If its limit switch fails, a ball-screw slider runs down until something solid stops it. We need that something, 20 a year.

Take the screw's axis and the top face of the lower end block as datum. The screw is 12 mm in diameter and turns. It lies in a steel channel 34 mm wide, whose floor is 10 mm behind the axis. Ball tracks along both walls must stay free to 15 mm from the centre. A plate stands 19 mm in front of the axis. The end block has a 17 mm hole round the screw.

The slider has to be caught 22 mm above the block, on a 3 mm rubber pad that sits on your part. The channel's back has a hole for an M4 screw on the centreline, 16 mm up. The motor pushes with up to 2,400 N before it stalls.

The force should go straight into the end block, not through one M4 screw. So the stop is a column that stands on the block, 19 mm long, with the pad on top.

A solid column can't share the space with the screw. I mill a U-section from aluminium bar: 23 mm wide and 17 mm deep, with a 13 mm slot open to the front. The slot clears the screw by 0.5 mm a side, and the outside stays 3.5 mm short of the ball tracks. The piece slides in from the channel's end.

The web behind the screw is 3.5 mm thick and carries the M4 thread, which only keeps the stop in place. Round the block's 17 mm hole the stop stands on about 170 mm², so 2,400 N gives 14 MPa.

The model, in build123d:

```python
"""Lower stop."""

import math
from collections import namedtuple
from build123d import *

FORE = (0, 1, 0)
RIGHT = (1, 0, 0)
ON = (Align.CENTER, Align.CENTER, Align.MIN)
PITCH = {2: 0.4, 2.5: 0.45, 3: 0.5, 4: 0.7, 5: 0.8}
MOUTH = 0.3  # the chamfer on a hole that a dowel enters or a hand meets
DOWEL_SLOT_L = 4
SEAL_LEAD = 0.9
SEAL_LEAD_ANGLE = 20
SEAL_LEAD_RISE = SEAL_LEAD * math.tan(math.radians(SEAL_LEAD_ANGLE))
Bore = namedtuple("Bore", "kind points way d depth through pitch", defaults=(False, 0))


def drilled(points, way, d, depth, through=False):
    return [Bore("drill", points, way, d, depth, through)]


def tapped(points, way, m, depth, through=False, pitch=None):
    pitch = pitch or PITCH[m]
    return drilled(points, way, m - pitch, depth + 3 * pitch * (not through), through) + [Bore("tap", points, way, m, depth, through, pitch)]


AXIS_Y = -19  # motor and ball screw
RAIL_FOOT = 200
RAIL_TOP = 427
RAIL_FRONT = -12
RAIL_FLOOR = -29
SLIDER_Z = 266
SLIDER_L = 52
WIPER_T = 4
STROKE = (-14, 42)
STOP_W, STOP_SLOT, BUFFER_T = 23, 13, 3  # channels round the screw lead an overrun into the end blocks: 11 MPa on their pads at 2400 N
BUFFER_Z = SLIDER_Z + STROKE[0] - SLIDER_L / 2 - WIPER_T - BUFFER_T, SLIDER_Z + STROKE[1] + SLIDER_L / 2 + WIPER_T
STOP_ENDS = ((RAIL_FOOT, BUFFER_Z[0]), (BUFFER_Z[1] + BUFFER_T, RAIL_TOP))
STOP_SCREW_Z = (216, 356)
STOP_BACK, STOP_FRONT = RAIL_FLOOR - AXIS_Y, RAIL_FRONT - AXIS_Y
STOP_SECTION = [(-STOP_W / 2, STOP_BACK, 0), (STOP_W / 2, STOP_BACK, 0), (STOP_W / 2, STOP_FRONT, 0), (STOP_SLOT / 2, STOP_FRONT, 0),
                (STOP_SLOT / 2, -STOP_SLOT / 2, 0), (-STOP_SLOT / 2, -STOP_SLOT / 2, 0), (-STOP_SLOT / 2, STOP_FRONT, 0), (-STOP_W / 2, STOP_FRONT, 0)]
STOP_L = [top - foot for foot, top in STOP_ENDS]
STOP_HOLES = [tapped([(0, STOP_BACK, z - foot)], FORE, 4, -STOP_BACK - STOP_SLOT / 2, True) for z, (foot, _) in zip(STOP_SCREW_Z, STOP_ENDS)]


def arcs_and_lines(corners):
    """An outline as (start, end) lines and (start, middle, end) arcs."""
    points, bends = [Vector(u, v) for u, v, _ in corners], []
    for k, (p, corner) in enumerate(zip(points, corners)):
        a, b = (points[k - 1] - p).normalized(), (points[(k + 1) % len(points)] - p).normalized()
        r, half = corner[2], math.radians(a.get_angle(b)) / 2
        bends.append((p + a * (r / math.tan(half)), p + (a + b).normalized() * (r / math.sin(half) - r), p + b * (r / math.tan(half))))
    runs = [run for k, bend in enumerate(bends) for run in ((bends[k - 1][2], bend[0]), bend)]
    return [run for run in runs if (run[0] - run[-1]).length > 1e-6]


def pad(corners, plane, amount, mode=Mode.ADD, taper=0):
    with BuildSketch(plane) as sketch:
        with BuildLine():
            for run in arcs_and_lines(corners):
                Line(*run) if len(run) == 2 else ThreePointArc(*run)
        make_face()
    extrude(sketch.sketch, amount=amount, dir=plane.z_dir, taper=taper, mode=mode)


def pad_z(corners, z0, z1, mode=Mode.ADD):
    pad(corners, Plane.XY.offset(z0), z1 - z0, mode)


def dowel_slot(b):
    with BuildSketch(Plane(b.points[0], x_dir=RIGHT, z_dir=b.way)) as slot:
        SlotOverall(DOWEL_SLOT_L, b.d)
    with BuildSketch(Plane(b.points[0], x_dir=RIGHT, z_dir=b.way)) as mouth:
        SlotOverall(DOWEL_SLOT_L + 2 * MOUTH, b.d + 2 * MOUTH)
    extrude(slot.sketch, amount=b.depth, mode=Mode.SUBTRACT)
    extrude(mouth.sketch, amount=2 * MOUTH, taper=45, mode=Mode.SUBTRACT)


def holes(bores):
    for b in bores:
        if b.kind == "slot":
            dowel_slot(b)
            continue
        with Locations(*[Plane(p, z_dir=b.way).location for p in b.points]):
            if b.kind == "lead":
                Cone(b.d / 2 + SEAL_LEAD_RISE, b.d / 2, b.depth, align=ON, mode=Mode.SUBTRACT)
                continue
            if b.kind == "sink":
                Cone(b.d / 2, 0, b.d / 2, align=ON, mode=Mode.SUBTRACT) if b.depth >= b.d / 2 else Cone(b.d / 2, b.d / 2 - b.depth - 0.1, b.depth + 0.1, align=ON, mode=Mode.SUBTRACT)
                continue
            Cylinder(b.d / 2, b.depth, align=ON, mode=Mode.SUBTRACT)
            if b.kind == "drill" and not b.through:
                with Locations((0, 0, b.depth)):
                    Cone(b.d / 2, 0, 0.3 * b.d, align=ON, mode=Mode.SUBTRACT)  # the drill's point


end = 0

with BuildPart() as piece:
    pad_z(STOP_SECTION, 0, STOP_L[end])
    holes(STOP_HOLES[end])

result = piece.part
```
